A fixed panel closes the gap behind the hatch of a robotic mower and hides the hinge.

- Datum: the ground under the drive axle, x toward the tail, z up, mm.
- Trim ring: surrounds the panel with an oval edge that ends at x 240 and is about 100 wide at x 183.
- Hatch: its rear edge lies at x 182.4. Its face is 212 high there, crowned by 2.6 over a half width of 50, and carries fine lengthwise grooves at 8 pitch. The surface should run on and fall to 207 at x 240.
- When the hatch opens, this edge swings down on a radius of 19 about the line x 165, z 204.5.
- Bracket below: two flat tower tops at (202, ±31, 192), each with a clearance hole for a 2.9 mm screw from below.
- Load: a hand leaning on it. Sun and rain.
- 60,000 a year.

The panel continues the hatch, so it has the same crown and the same V grooves, 0.3 mm deep. ASA keeps its colour in the sun, and moulding gives the grooves for nothing.

The swinging hatch settles the thickness. Its edge bulges toward the panel as it goes down. A front edge 5 mm thick would be struck, while a 2.5 mm sheet that starts at x 183.6 lets it pass underneath. With a square lower edge, though, it would pass with only 0.25 mm to spare, and the play of the screws in their 3.2 mm holes (0.15 mm) and of the hatch on its hinge pin (0.1 mm) can use that up, before any moulding tolerance. So the panel's lower front edge has a 1 mm bevel, which leaves 0.54 mm, of which 0.29 mm remains for moulding tolerance. The seam is then 1.2 mm, and the gap to the trim ring 1 mm.

Two bosses, 7 mm across at the tip, reach down to the bracket's towers at z 192. Their cored holes take the 2.9 mm screws from below, so the face stays whole. The mould parts in the panel's edge and needs no slide. The gate lies on the rear edge, in the gap to the trim ring, since its stub on the front edge would stand in the hatch's way.

The part in CadQuery (millimetres):

```python
"""Hinge cover."""

import math
import cadquery as cq

THIN = 2.5
DRAFT = 1
SMALL_PILOT = 2.3
SMALL_BOSS = 6.4
STEPS = 3  # how finely the oval is divided
SEAM = 1.2  # gap between outer panels
HATCH_OVAL = (-92, 240, 53, 50, 58, 57)
HATCH_SPINE = [(-100, 214), (-40, 217), (40, 218), (120, 216), (180, 212.5), (245, 206.5)]
HATCH_CROWN = 2.6
HATCH_SEAM_X = 183
FRONT_BEVEL = 1  # under the front edge, where the hatch's edge swings past
GROOVE_PITCH, GROOVE_FROM = 8, -20  # the hatch's fine lines
HINGE_COVER_SCREW, HINGE_COVER_SEAT = (202, 31), 192


def spline(table):
    """The natural cubic through rows (t, value), as a function of t."""
    t, v = zip(*table)
    h = [b - a for a, b in zip(t, t[1:])]
    lead, rest = [0.0], [0.0]
    for i in range(1, len(h)):
        pivot = 2 * (h[i - 1] + h[i]) - h[i - 1] * lead[-1]
        rest.append((6 * ((v[i + 1] - v[i]) / h[i] - (v[i] - v[i - 1]) / h[i - 1]) - h[i - 1] * rest[-1]) / pivot)
        lead.append(h[i] / pivot)
    bend = [0.0] * len(t)
    for i in range(len(h) - 1, 0, -1):
        bend[i] = rest[i] - lead[i] * bend[i + 1]

    def value(s):
        i = min(max(sum(knot <= s for knot in t) - 1, 0), len(h) - 1)
        b = (s - t[i]) / h[i]
        a = 1 - b
        return a * v[i] + b * v[i + 1] + ((a ** 3 - a) * bend[i] + (b ** 3 - b) * bend[i + 1]) * h[i] ** 2 / 6
    return value


def outward(rail):
    """Level unit vectors that point out of a rail, which runs from nose to tail on the +y side."""
    ways = [cq.Vector(a.y - b.y, b.x - a.x, 0).normalized() for a, b in zip(rail, rail[2:])]
    return [cq.Vector(-1, 0, 0), *ways, cq.Vector(1, 0, 0)]


def shifted(rail, out=0.0):
    """A rail moved outward."""
    return [p + way * out for p, way in zip(rail, outward(rail))]


def oval(sizes, grow=0.0):
    """A rail round a tapering oval: a quarter ellipse, a straight, a quarter ellipse."""
    front, rear, wide, narrow, nose, tail = sizes
    counts = [n * STEPS for n in (7, 6, 5)]
    turns = [[math.pi / 2 * k / n for k in range(n + 1)] for n in counts]
    plan = [(front + nose * (1 - math.cos(t)), math.sin(t)) for t in turns[0]]
    plan += [(front + nose + (rear - tail - front - nose) * k / counts[1], 1) for k in range(1, counts[1])]
    plan += [(rear - tail * (1 - math.sin(t)), math.cos(t)) for t in turns[2]]
    taper = lambda x: wide + (narrow - wide) * ((x - front - nose) / (rear - tail - front - nose)) ** 2
    return shifted([cq.Vector(x, round(y * taper(x), 9), 0) for x, y in plan], grow)


def plan_of(rail):
    """The level outline that a rail and its mirror image make."""
    side = cq.Edge.makeSpline(rail, [cq.Vector(0, 1, 0), cq.Vector(0, -1, 0)], scale=False)
    return cq.Wire.assembleEdges([side, side.mirror("XZ")])


def prism(wire, root, tip):
    """A level outline drawn from height root to height tip."""
    return cq.Solid.extrudeLinear(wire.translate(cq.Vector(0, 0, root)), [], cq.Vector(0, 0, tip - root))


def post(x, y, root, tip, d, draft=DRAFT):
    """An upright round of diameter d at its tip, which grows by the draft toward its root."""
    length = root - tip
    return cq.Solid.makeCone(d / 2, d / 2 + length * math.tan(math.radians(draft)), length, cq.Vector(x, y, tip))


def pilot(x, y, mouth, end, d):
    """A cored hole for a thread-forming screw; it narrows from its mouth."""
    length, radius = end - mouth, (d + 0.1) / 2
    return cq.Solid.makeCone(radius, radius - length * math.tan(math.radians(0.55)), length, cq.Vector(x, y, mouth))


hatch_spine = spline(HATCH_SPINE)


def hatch_z(x, y):
    return hatch_spine(x) - HATCH_CROWN * (y / HATCH_OVAL[3]) ** 2


def hatch_plate(top, bottom):
    """The crowned sheet that hatch and hinge cover are cut from, between two depths under its face."""
    sections = []
    for x in range(-100, 251, 25):
        arcs = [[cq.Vector(x, y, hatch_z(x, y) - depth) for y in (-60, 0, 60)] for depth in (top, bottom)]
        sections.append(cq.Wire.assembleEdges([
            *(cq.Edge.makeThreePointArc(*a) for a in arcs),
            *(cq.Edge.makeLine(arcs[0][k], arcs[1][k]) for k in (0, 2)),
        ]))
    return cq.Solid.makeLoft(sections)


def hatch_panel(x0, x1):
    """A length of the crowned sheet inside the ring, with its fine grooves."""
    length = cq.Solid.makeBox(x1 - x0, 140, 50, cq.Vector(x0, -70, 185))
    panel = hatch_plate(0, THIN).intersect(prism(plan_of(oval(HATCH_OVAL, -1)), 190, 230)).intersect(length)
    grooves = []
    for k in range(-5, 6):
        y = k * GROOVE_PITCH
        vees = [
            cq.Wire.makePolygon(
                [cq.Vector(x, y + side, hatch_z(x, y) + z) for side, z in ((-0.9, 0.35), (0, -0.3), (0.9, 0.35))],
                close=True,
            )
            for x in range(GROOVE_FROM, 251, 30)
        ]
        grooves.append(cq.Solid.makeLoft(vees))
    field = prism(plan_of(oval(HATCH_OVAL, -2.5)), 190, 230)
    return panel.cut(*(groove.intersect(field) for groove in grooves))


def edge_bevel(x, size):
    """What a bevel takes off the lower edge of a panel that starts at x; it follows the crown."""
    sections = []
    for y in range(-60, 61, 20):
        z = hatch_z(x, y) - THIN
        corners = [(x - 1, y, z + size + 1), (x - 1, y, z - 1), (x + size + 1, y, z - 1)]
        sections.append(cq.Wire.makePolygon([cq.Vector(*p) for p in corners], close=True))
    return cq.Solid.makeLoft(sections)


lid = cq.Workplane(obj=hatch_panel(HATCH_SEAM_X + SEAM / 2, 250))
lid = lid.cut(cq.Workplane(obj=edge_bevel(HATCH_SEAM_X + SEAM / 2, FRONT_BEVEL)), clean=False)
for side in (1, -1):
    x, y = HINGE_COVER_SCREW[0], side * HINGE_COVER_SCREW[1]
    boss = post(x, y, hatch_z(x, y) - THIN / 2, HINGE_COVER_SEAT, SMALL_BOSS + 0.6)
    core = pilot(x, y, HINGE_COVER_SEAT, hatch_z(x, y) - THIN, SMALL_PILOT)
    lid = lid.union(cq.Workplane(obj=boss), clean=False).cut(cq.Workplane(obj=core), clean=False)

result = lid
```
